Between the plinth corners at each side of a floor-standing cabinet is an opening 442 mm wide and 100 mm high, through which a fork lifts it and a spanner reaches the anchors. Design the cover that closes it; it is pulled off by hand and must stand a kick. Its face lies 0.5 mm behind the cabinet's side. Four rubber grommets for ball studs hold it, 206 mm either side of the middle and 25 mm above and below mid height, with their fronts 18 mm behind the cover's face. They sit in steel tabs 80 mm high, centred in height, which reach inward to 195 mm from the middle. Yearly need: 1200.

I choose a shallow channel in 1.5 mm steel, laser cut and bent twice, then painted. A flat sheet would dent at the first boot; two flanges of 35 mm stiffen it along its whole length and hide the raw edges.

It is 440 mm long, which leaves 1 mm at each end, and 94 mm high, so it clears the floor and the cabinet by 3 mm each and can be pulled straight out. Inside the flanges 91 mm remain, so they pass over and under the 80 mm tabs with 5.5 mm to spare.

The ball studs are welded to its back at the grommets' places, so nothing of them shows in front. The gaps of 3 mm above and below the cover and 1 mm at its ends let no finger in behind the face, so it has a slot in its middle, 100 mm long and 30 mm high with round ends and deburred edges, for four fingers to pull by. Above and below the slot 32 mm of the face remain, each stiffened by its flange.

The part in CadQuery (millimetres):

```python
"""Short plinth strip."""

import cadquery as cq

DEPTH = 600
PLINTH_H = 100
PLINTH_LEG = 80
PLINTH_PROUD = 1
SOLE_T = 3
STRIP_FLANGE = 35
SHEET, SHEET_R = 1.5, 2
PULL_SLOT = (100, 30)  # for four fingers: length and height


def channel(w, leg, t, r, length):
    """Bent U of sheet t, w wide outside, with its back on z = 0, its legs toward -z and inside radius r."""
    outside = (
        cq.Workplane("XY", origin=(0, 0, -leg))
        .box(length, w, leg, centered=(True, True, False))
        .edges("|X and >Z")
        .fillet(r + t)
    )
    inside = (
        cq.Workplane("XY", origin=(0, 0, -leg))
        .box(length, w - 2 * t, leg - t, centered=(True, True, False))
        .edges("|X and >Z")
        .fillet(r)
    )
    return outside.cut(inside)


span = DEPTH

half, h = span / 2 - PLINTH_LEG + PLINTH_PROUD - 1, PLINTH_H - 2 * SOLE_T

pull_slot = cq.Workplane("XY").slot2D(*PULL_SLOT).extrude(2 * SHEET, both=True)

result = channel(h, STRIP_FLANGE, SHEET, SHEET_R, 2 * half).cut(pull_slot)
```
